An oil pump needs a plate that shows its ratings for the life of the machine, in a place that gets splashed with oil. The plate lies on the end of a round cap, 71.3 mm across at the rim with a 1.5 mm bevel inside it, and the three M6 screws that hold the cap stand on a 56 mm circle at 90, 210 and 330° with washers 9.9 mm across. It mustn't stand out past the cap's rim, and 5,000 are wanted a year.

The cap's own screws can hold the plate, so it needs no rivets or glue. I make it a plain disc of 68 mm, with three 6.6 mm holes that leave 2.7 mm of metal to the edge. A disc of 71 mm would cover the bevel and, centred, stay 0.15 mm inside the rim, but the holes let the plate shift 0.3 mm on the screws, and the cap, whose 37.1 mm bore centres it on a 37 mm bearing, can shift 0.05 mm the other way, so that disc could stand out past the rim by up to 0.2 mm. At 68 mm it stays at least 1 mm inside the rim. Inside the washers a circle of about 46 mm stays free for the text.

Aluminium 5052 sheet doesn't rust in a splashed place and takes a coloured coat. At 0.8 mm it is stamped from strip, tumbled to take off the burr, then coated.

The part in OpenSCAD (millimetres):

```openscad
// Rating plate.

$fn = 96;

M6_CLEAR = 6.6;
PLATE_D = 68;  // stays inside the cap's rim when it shifts on the screws
PLATE_T = 0.8;
CAP_CIRCLE = 56;
CAP_SCREWS = [90, 210, 330];
eps = 0.01;

difference() {
    cylinder(d = PLATE_D, h = PLATE_T);
    for (a = CAP_SCREWS)
        rotate([0, 0, a])
            translate([CAP_CIRCLE / 2, 0, -eps])
                cylinder(d = M6_CLEAR, h = PLATE_T + 2 * eps);
}
```
